- Holds the fibre lining of a furnace's fixed half and forms its face plates.
- Datum: tube axis in the parting plane, mid-height; y points back.
- Lining: 198 wide, 310 high, from y 0 to 110, with an 86 bore through both ends.
- Brackets with M3 threads at x ±121, ±130, ±139 and ±148, z ±128, front faces at y 3. The right-hand pair also carries the door, about 50 N pull each.
- End lining blocks: 3.5 mm screws at x ±70, y 82.
- Back: live 3 mm rods at x ±76.6, z ±11, needing 5 mm clearance; terminal screws at x ±76.6, z 0.
- Left side: 6 mm probes at z ±50, aimed at the axis, 22.5° off square; cut-out screws at y 70, z ±13.
- Conduit bush, 22 mm, at x 135, z 62.
- Hot, dry air; 40 a year.

One sheet of 304, 1 mm thick, wraps the lining's sides and back and turns outward into two face plates. It stands the heat without paint, and laser and brake need no tooling of their own. The plates' fronts lie at y 2, so the fibre stands 2 mm proud and meets the other half first.

Top and bottom are only tabs, 40 mm deep. They take the end blocks' screws and stop at y 70, 27 mm behind the edge of the hot bore.

Three screws a bracket hold the left plate and four the right, where the door pulls. The rods pass through 13 mm holes: (13 − 3) / 2 = 5 mm to the earthed sheet. Each probe gets an 8 mm hole at y 41, which clears it although it crosses the sheet aslant. The 2.7 mm holes let 3.5 mm tapping screws bite directly.

The model, in CadQuery:

```python
"""Rear casing."""

from math import cos, radians, tan
import cadquery as cq

SIDES = (-1, 1)
CLEAR = {3: 3.4, 4: 4.5, 5: 5.5, 6: 6.6, 8: 9}
SHELL_T = 1
FACE_Y = 2
LINING_W, LINING_H, FACE_X = 198, 310, 153
LINING_D = 110
CASING_TAB = 40
ANCHOR_PITCH = 140
ANCHOR_Y = 82
ANCHOR_HOLE = 2.7
CHAMBER_H = 200
DIVIDER_T = 16
ZONE_CAP_T = 8
MUFFLE_H = (CHAMBER_H - DIVIDER_T) / 2 - ZONE_CAP_T
COILS = 8
COIL_ANGLES = [180 * (k + 0.5) / COILS for k in range(COILS)]
COIL_R = 71
COIL_D = 14
COIL_END = 3
POCKET_ANGLES = [(a + b) / 2 for a, b in zip(COIL_ANGLES[::2], COIL_ANGLES[1::2])]
TAIL_X = COIL_R * cos(radians(COIL_ANGLES[0])) + COIL_D / 2
TAIL_Z = DIVIDER_T / 2 + COIL_END
ZONE_Z = (DIVIDER_T + MUFFLE_H) / 2
TAIL_HOLE = 13  # keeps 5 of creepage from an element's lead-out to the earthed casing
PROBE_ANGLE = POCKET_ANGLES[-1]
PROBE_PASSAGE = 8
FITTING_Z = 128  # height of the hinges, latches and shell brackets from the middle
FACE_SCREW_X = (121, 130, 139, 148)
LEAD_AT = (135, 62)
LEAD_HOLE = 22
CUT_OUT_Y = 70
CUT_OUT_PITCH = 26


def across(size, middle=0):
    return middle - size / 2, middle + size / 2


def face_screws():
    """Three screws a bracket beside the latches; beside the hinges four, where the door's weight hangs on the rear half."""
    return [(x, z) for x in (*[-u for u in FACE_SCREW_X[:3]], *FACE_SCREW_X) for z in across(2 * FITTING_Z)]


def inner_casing():
    """Wraps the lining; its flanges are the face plates, and its tabs hold the throat blocks."""
    t, x, z = SHELL_T, LINING_W / 2, LINING_H / 2

    # Sheet folded square at an inside radius of one thickness
    wrap = (
        cq.Workplane("XY")
        .moveTo(0, LINING_D)
        .lineTo(x - t, LINING_D)
        .tangentArcPoint((t, -t))
        .lineTo(x, FACE_Y + 2 * t)
        .tangentArcPoint((2 * t, -2 * t))
        .lineTo(FACE_X, FACE_Y)
        .lineTo(FACE_X, FACE_Y + t)
        .lineTo(x + 2 * t, FACE_Y + t)
        .tangentArcPoint((-t, t))
        .lineTo(x + t, LINING_D - t)
        .tangentArcPoint((-2 * t, 2 * t))
        .lineTo(0, LINING_D + t)
        .mirrorY()
        .extrude(z - t, both=True)
    )
    tabs = (
        cq.Workplane("YZ")
        .moveTo(LINING_D, 0)
        .lineTo(LINING_D, z - t)
        .tangentArcPoint((-t, t))
        .lineTo(LINING_D - CASING_TAB, z)
        .lineTo(LINING_D - CASING_TAB, z + t)
        .lineTo(LINING_D - t, z + t)
        .tangentArcPoint((2 * t, -2 * t))
        .lineTo(LINING_D + t, 0)
        .mirrorX()
        .extrude(x - t, both=True)
    )

    face = cq.Workplane("XZ", origin=(0, FACE_Y, 0))
    back = cq.Workplane("XZ", origin=(0, LINING_D, 0))
    top = cq.Workplane("XY", origin=(0, 0, z + t))
    side = cq.Workplane("YZ", origin=(-x, 0, 0))
    probe_y = -(x + t / 2) * tan(radians(PROBE_ANGLE))

    return (
        wrap.union(tabs)
        .copyWorkplane(face)
        .pushPoints(face_screws())
        .hole(CLEAR[3], t)
        .copyWorkplane(face)
        .pushPoints([LEAD_AT])
        .hole(LEAD_HOLE, t)
        .copyWorkplane(back)
        .pushPoints([(a * TAIL_X, b * TAIL_Z) for a in SIDES for b in SIDES])
        .hole(TAIL_HOLE, t)
        .copyWorkplane(back)
        .pushPoints([(s * TAIL_X, 0) for s in SIDES])
        .hole(ANCHOR_HOLE, t)
        .copyWorkplane(top)
        .pushPoints([(u, ANCHOR_Y) for u in across(ANCHOR_PITCH)])
        .hole(ANCHOR_HOLE, LINING_H + 2 * t)
        .copyWorkplane(side)
        .pushPoints([(probe_y, s * ZONE_Z) for s in SIDES])
        .hole(PROBE_PASSAGE, t)
        .copyWorkplane(side)
        .pushPoints([(CUT_OUT_Y, v) for v in across(CUT_OUT_PITCH)])
        .hole(ANCHOR_HOLE, t)
    )


result = inner_casing()
```
